A small gearbox in a walking toy needs its third reduction step: 3.33:1 in, 4:1 out, on one fixed steel pin of 1.5 mm. Teeth are module 0.5, 20°. Pinions are shifted out by 0.3 module and wheels in by 0.3.

Measure along the pin from the first case boss. The second boss faces it at 5.0 mm.

- Driving pinion: 9 teeth, nylon, 9.75 mm away, from −0.25 to 1.75. The wheel on the same part ends at −0.25 and overlaps yours.
- Driven gear: 36 teeth, nylon, 11.25 mm away, teeth from 2.45 to 4.75. It moves 0.4 mm toward the first boss when its clutch slips.

The driven gear sees 55 mN m at most, in either direction, and turns at 60 rpm. Everything runs in grease. Yearly need: 100,000.

Both ratios and centre distances fix the teeth: a wheel of 30 and a pinion of 9, moulded as one piece so that nothing can slip between them. Acetal suits it, since both mates are nylon and unlike plastics wear less on each other.

The wheel is 1.6 mm wide and lies within the width of its driving pinion. It stops 0.8 mm short of the driven gear, so 0.4 mm remains when the clutch lifts. The pinion is 3.3 mm long and covers the driven teeth in both positions.

At 55 mN m the pinion's teeth carry 55/9 = 6.1 N. Over a shared width of 2.3 mm, with a form factor of 0.3, that is about 18 MPa in bending, which acetal bears.

The bore is 1.6 mm, for 0.1 mm of play, and runs through the whole 4.9 mm length. That length keeps so small a gear from tilting on its pin, and leaves 0.1 mm of end float between the bosses.

CAD program (FreeCAD, mm):

```python
"""Third gear, about z, wheel first. The first boss's face, from which the brief measures, lies at z = 0.55."""

import math
import FreeCAD as App
import Part
from FreeCAD import Vector

LEAD_IN = 0.3
CLOSE_PLAY = 0.1  # of the bore on its pin, on the diameter
MODULE, SHIFT, BACKLASH = 0.5, 0.3, 0.08
THIRD_TEETH = (30, 9)
GEAR_PIN_D = 1.5


def tan(degrees):
    return math.tan(math.radians(degrees))


def polar(radius, degrees):
    return Vector(radius * math.cos(math.radians(degrees)), radius * math.sin(math.radians(degrees)), 0)


def bore(diameter, mouth, end):
    """The cutter of a hole with a lead-in at its mouth."""
    radius = diameter / 2
    hole = Part.makeCylinder(radius, end - mouth, Vector(0, 0, mouth))
    lead_in = Part.makeCone(radius + LEAD_IN, radius, LEAD_IN, Vector(0, 0, mouth))
    return hole.fuse(lead_in)


THIRD_X = (0.6, 2.2, 5.5)


def tooth_outline(count, shift):
    """Involute teeth of 20 degrees, the first along x; a pinion's tips are cut back, to keep a land."""
    pitch = MODULE * count / 2
    base, tip, root = pitch * math.cos(math.radians(20)), pitch + MODULE * ((0.9 if shift > 0 else 1) + shift), pitch - MODULE * (1.25 - shift)

    def half(radius):
        roll = math.acos(min(base / radius, 1))
        return math.degrees((math.pi / 2 + 2 * shift * tan(20) - BACKLASH / MODULE / 2) / count + tan(20) - math.radians(20) - math.tan(roll) + roll)

    start, edges = max(base, root), []
    for k in range(count):
        rise, fall = ([polar(r, 360 * k / count + way * half(r)) for r in (start, (start + tip) / 2, tip)] for way in (-1, 1))
        floor = [polar(root, 360 * k / count + half(root)), polar(root, 360 * (k + 1) / count - half(root))]
        gap = [fall[0], *floor, polar(start, 360 * (k + 1) / count - half(start))] if start > root else floor
        edges += [Part.Arc(*rise).toShape(), Part.makeLine(rise[2], fall[2]), Part.Arc(*fall[::-1]).toShape()]
        edges += [Part.makeLine(a, b) for a, b in zip(gap, gap[1:])]
    return Part.Face(Part.Wire(edges))


def teeth(count, start, end):
    """Pinions are shifted out and wheels in, so that the centres stay standard."""
    outline = tooth_outline(count, SHIFT if count < 12 else -SHIFT)
    return outline.translated(Vector(0, 0, start)).extrude(Vector(0, 0, end - start))


counts = THIRD_TEETH
faces = THIRD_X

gear = teeth(counts[0], *faces[:2]).fuse(teeth(counts[1], *faces[1:]))
gear = gear.cut(bore(GEAR_PIN_D + CLOSE_PLAY, faces[0], faces[2]))

result = gear.removeSplitter()
Part.show(result)
```
